A survey quadcopter's moulded belly tub has a slot in its left side, open at the top, so that it can be lowered off the fixed arm socket. This part closes the slot above the socket.

Sizes are from the body's datum: x outward, y aft, z up.

- Tub wall: 1.6 mm thick, outer face at x = 93 beside the slot, narrowing 2.3° toward the rear and 1° downward.
- Slot: 33 mm wide, centred on y = 3.7, open to the rim at z = 4.
- Arm socket: 32 mm diameter. Its axis crosses the outer face at y = 3.6, z = -17.1, rising outward by 9° and leaning forward by 2°.
- A battery rail inside has its edge at x = 84.8.
- Goes in from above after the socket, sits flush and keeps out rain.
- No load but handling. 300 a year.

The cover has to follow a wall that leans two ways and a round socket that crosses it askew. Sintered PA12 makes that shape without a tool, which 300 a year wouldn't repay.

It has two layers. The outer one is 1.8 mm thick and 32.6 mm wide, so it fills the 33 mm slot flush with 0.2 mm free on each side. The inner one is 38 mm wide and forms lips that overlap the wall by 2.5 mm a side. They start 1.8 mm in, which leaves 0.2 mm behind the 1.6 mm wall for sliding down.

A 32.1 mm bore along the socket's axis lets the cover sit astride the socket, where it is glued. The outer layer ends 6 mm above the axis. Further down, the horns between socket and slot would thin out to almost nothing; there the lips alone close the gap.

The model, in CadQuery:

```python
"""Slot cover. Sits on the arm socket and closes the tub's slot above it; its lips lie behind the wall"""

import math
import cadquery as cq

MOTOR_X = 355
TUBE_Z = 306
DIHEDRAL, BODY_PITCH, BAY_Z = 9, 12, 282
ROOT_Z = TUBE_Z - MOTOR_X * math.tan(math.radians(DIHEDRAL))
BOND = 0.1
SOCKET_TO = 146
SOCKET_D = 32
SOCKET_END = SOCKET_TO - 1.5
RIM = 4
WALL = 1.6
DRAFT = 1
BAY_FRONT, BAY_REAR, BODY_FRONT, BODY_REAR = -47, 115, 95, 88.5
RAIL_X = 74
SLOT_WIDTH = SOCKET_D + 1
BODY = cq.Location((0, 0, BAY_Z), (1, 0, 0), -BODY_PITCH)
ROOT = cq.Location((0, 0, ROOT_Z), (0, 1, 0), 90 - DIHEDRAL)


def in_body(place):
    return BODY.inverse * place


def flank():
    """The left side of the body, below the rim and behind the front seam."""
    along = cq.Vector(BODY_REAR - BODY_FRONT, BAY_REAR - BAY_FRONT, 0)
    up = cq.Vector(math.tan(math.radians(DRAFT)), 0, 1)
    return cq.Plane(origin=(BODY_FRONT, BAY_FRONT, RIM), xDir=along, normal=along.cross(up))


def layer(outer, inner, width, foot):
    """A piece of the flank between two depths, from above the slot's end up to the rim."""
    low = SLOT_HIGH.z + foot
    window = cq.Workplane(origin=(RAIL_X, SLOT_HIGH.y - width / 2, low)).box(
        BODY_FRONT - RAIL_X, width, RIM - low, centered=False
    )
    return cq.Workplane(flank()).workplane(offset=-inner).rect(300, 300).extrude(inner - outer).intersect(window)


SLOT_HIGH = cq.Vector((in_body(ROOT) * cq.Location((0, 0, 92))).toTuple()[0])

socket = cq.Workplane(cq.Plane(in_body(ROOT))).circle((SOCKET_D + BOND) / 2).extrude(SOCKET_END)

cover = (
    layer(0, WALL + 0.2, SLOT_WIDTH - 0.4, 6)
    .union(layer(WALL + 0.2, WALL + 2, SLOT_WIDTH + 5, 0))
    .cut(socket)
)

result = cover
```
